We need the large wheel of a servo's first compound gear. It is driven at 5:1 by a 10-tooth motor pinion: module 0.3, 20°, profile shift +0.4, axis 9 mm away. It must carry its torque of 0.13 N m at stall into a 13-tooth steel pinion on the same axis, module 0.3, shift +0.4. One end of that pinion will be turned down to 4.4 mm and cut to your wheel's width.

Heights are from the floor of the pit in which the wheel runs, 16 mm wide. The compound's underside sits at 0.25 mm, and the motor pinion's teeth reach from -0.1 to 1.9 mm. Another wheel sweeps past at 1.85 mm, and the output gear's stop lug at 1.8 mm. At assembly the compound slides in sideways over a rim 1.5 mm high and under a roof at 2.9 mm.

Greased, 3,900 rpm, 10,000 a year.

The way in decides the thickness. Between rim and roof there is 1.4 mm. At 1.1 mm thick the wheel slides through with 0.3 mm to spare, and once in place its top is 0.45 mm below the stop lug and 0.5 mm below the wheel that sweeps past.

5:1 from 10 teeth gives 50. A shift of -0.4 matches the pinion's +0.4 and keeps the 9 mm centres. The wheel is then 15.36 mm over its tips, 0.32 mm clear of the pit's wall. The tooth load is small: 0.13 N m at 7.5 mm is 17 N.

A disc this thin gives a plain press fit little length to grip. So the hole is toothed to match the 13-tooth pinion, and the flanks carry the torque. Only the tips are tight, by 0.04 mm, and a cone at one face leads the pinion in.

The wheel is turned and hobbed from 16MnCr5, the hole is broached, and then it is case-hardened for wear.

The model, in build123d:

```python
"""First wheel, drawn upside down: z = 0 is its upper face, 1.35 mm above the pit's floor, and +z points down."""

import math
from collections import namedtuple
from build123d import *

LEAD_IN = 0.3
EDGE_BREAK = 0.1
Gear = namedtuple("Gear", "module teeth shift thinning")  # a mesh's backlash is the sum of its two thinnings
FAST_THINNING = 0.02
FIRST_WHEEL = Gear(0.3, 50, -0.4, FAST_THINNING)
FIRST_PINION = Gear(0.3, 13, 0.4, FAST_THINNING)
PRESSURE_ANGLE = 20
TOPPING = 0.1  # modules off a pinion's tips, which leaves them 0.4 modules wide
ROOT_CLEARANCE = 0.5  # modules by which a wheel's toothed hole stays clear of the hob's fillet on its pinion
STUB_PRESS = 0.04
FIRST_WHEEL_H = 1.1
FIRST_STUB_D = 4.4
UP = (Align.CENTER, Align.CENTER, Align.MIN)


def level(z):
    return Plane.XY.offset(z)


def tip_diameter(gear):
    return gear.module * (gear.teeth + 2 + 2 * gear.shift - (2 * TOPPING if gear.shift > 0 else 0))


def root_diameter(gear):
    return gear.module * (gear.teeth - 2.5 + 2 * gear.shift)


def crest_diameter(gear):
    """Over the inner teeth of the hole that this pinion is pressed into."""
    return root_diameter(gear) + 2 * ROOT_CLEARANCE * gear.module


def flank(gear, tip=None, root=None):
    """One involute flank from root to tip, as (radius, degrees from the middle of the tooth)."""
    pressure = math.radians(PRESSURE_ANGLE)
    base = gear.module * gear.teeth / 2 * math.cos(pressure)
    thickness = gear.module * (math.pi / 2 + 2 * gear.shift * math.tan(pressure)) - gear.thinning
    low, high = (root or root_diameter(gear)) / 2, (tip or tip_diameter(gear)) / 2

    def half_angle(radius):
        roll = math.acos(min(base / radius, 1))
        return math.degrees(thickness / (gear.module * gear.teeth) + math.tan(pressure) - pressure - math.tan(roll) + roll)

    return [(r, half_angle(r)) for r in (low + (high - low) * k / 6 for k in range(7))]


def polar(radius, angle):
    return radius * math.cos(math.radians(angle)), radius * math.sin(math.radians(angle))


def teeth(gear, z=0, tip=None, root=None):
    """The toothed outline, with a tooth on +x."""
    side, pitch = flank(gear, tip, root), 360 / gear.teeth
    with BuildSketch(level(z)) as outline:
        with BuildLine():
            for middle in (k * pitch for k in range(gear.teeth)):
                rising = [polar(r, middle - a) for r, a in side]
                falling = [polar(r, middle + a) for r, a in reversed(side)]
                Spline(*rising)
                ThreePointArc(rising[-1], polar(side[-1][0], middle), falling[0])
                Spline(*falling)
                ThreePointArc(falling[-1], polar(side[0][0], middle + pitch / 2), polar(side[0][0], middle + pitch - side[0][1]))
        make_face()
    return outline.sketch


def toothed_hole(its_pinion, stub_d, height):
    """It takes the teeth of a pinion's stub: their flanks carry the torque, and their tips are a press fit. The lead-in is at z = 0."""
    crest = crest_diameter(its_pinion) / 2
    with BuildPart() as hole:
        extrude(teeth(its_pinion, tip=stub_d - STUB_PRESS, root=2 * crest), amount=height)
        Cone(crest + LEAD_IN, crest - EDGE_BREAK, LEAD_IN + EDGE_BREAK, align=UP)
    return hole.part


gear = FIRST_WHEEL
height = FIRST_WHEEL_H
its_pinion = FIRST_PINION
stub_d = FIRST_STUB_D

hole = toothed_hole(its_pinion, stub_d, height)
with BuildPart() as part:
    extrude(teeth(gear), amount=height)
    add(hole, mode=Mode.SUBTRACT)

result = part.part
```
